- It hangs from a centrifuge's lid at the front, drops through the deck, and is caught by a sprung bolt.
- Datum: where the bolt's axis crosses the machine's centre plane, in mm.
- Lid plate: underside 31 above the datum, with M5 threads 11 to the left and right.
- Bolt: 4 thick front to back, 16 high, sliding sideways. Its nose ends 5 past the centre plane. Its top has a 28° bevel, by which the closing lid pushes it aside.
- The lid can sink 1 past its locked height.
- Deck: a slot 8 wide and 29 long, 21 above the datum.
- A switch under the part must be pressed at 16 below the datum.
- Room under the lid: from 16 behind the datum to 14 in front.
- Load: 120 N upward at the lid's edge gives 120 × 414 / 365 = 136 N on the bolt.
- 3,000 a year; wiped with ethanol.

A tug on the locked lid must not fold this part off the bolt. So it is a T with a screw on each side of its blade, and the pull runs midway between them. It is investment-cast in 304 stainless, which gives the T, the window and the rounded edges in one piece. Only the 5.5 mm screw holes are drilled.

- The blade is 3 mm thick and passes the deck's slot with 2.5 mm at each side. Its lower corners are cut off by 5 mm to lead it in.
- The window is 9 × 18.1 mm. As drawn, it leaves 0.05 mm under the bolt, so the locked lid hardly lifts, and 2 mm above it, so the lid can sink by 1 mm. Casting can shift the window's lower edge, 39 mm below the lid plate, by some 0.3 mm. The lid then locks up to 0.25 mm lower, which its sink allows, or lifts by up to 0.35 mm.
- The 8 mm bar below the window takes the pull: 136 × 9 / 4 / (3 × 8² / 6) = 9.6 MPa. Its underside presses the switch at the right height.
- The bar's lower edges are rounded to 1 mm, because they slide down the bolt's bevel at every closing.

CAD program (build123d, mm):

```python
"""Striker. Screwed on both sides of its blade, so that no pull on the lid can fold it off the bolt."""

from build123d import *

SIDES = (-1, 1)
CLEAR = {3: 3.4, 4: 4.5, 5: 5.5, 6: 6.6}


def mirrored(points):
    return [(s * x, y) for x, y in points for s in SIDES]


LINER_Z = 267
LOCK_Z = 236
BOLT_T = 4
BOLT_H = 16
STRIKER_T, STRIKER_W, STRIKER_BAR, STRIKER_FOOT, STRIKER_HOLES = 3, 24, 8, (34, 4), mirrored([(11, 0)])


def outline(points):
    """A face through corners (u, v) or (u, v, radius)."""
    with BuildSketch() as s:
        with BuildLine():
            Polyline(*[p[:2] for p in points], close=True)
        make_face()
        for u, v, r in (p for p in points if len(p) == 3):
            fillet(s.vertices().sort_by_distance((u, v, 0))[0], r)
    return s.sketch


def both_sides(points):
    return outline([*points, *[(-p[0], *p[1:]) for p in reversed(points)]])


def prism(face, plane, start, end):
    with BuildPart() as p:
        with BuildSketch(plane.offset(start)):
            add(face)
        extrude(amount=end - start, dir=plane.z_dir)
    return p.part


BACK = Plane.XZ  # seen from behind; its offsets run toward -y


def striker_blank():
    t, top, low = STRIKER_T / 2, LINER_Z - LOCK_Z, -BOLT_H / 2 - STRIKER_BAR
    half, under = STRIKER_FOOT[0] / 2, top - STRIKER_FOOT[1]
    with BuildPart() as p:
        add(prism(both_sides([(t, low, 1), (t, under, 2), (half, under, 1), (half, top)]), BACK, -STRIKER_W / 2, STRIKER_W / 2))
        add(prism(both_sides([(STRIKER_W / 2 - 5, low), (STRIKER_W / 2, low + 5), (STRIKER_W / 2, top)]), Plane.YZ, -half, half), mode=Mode.INTERSECT)
        with BuildSketch(Plane.YZ):
            with Locations((0, 1)):
                RectangleRounded(BOLT_T + 5, BOLT_H + 2.1, 1.5)
        extrude(amount=t, both=True, mode=Mode.SUBTRACT)
    return p.part


with BuildPart() as p:
    add(striker_blank())
    with Locations(*STRIKER_HOLES):
        Hole(CLEAR[5] / 2)

result = p.part
```
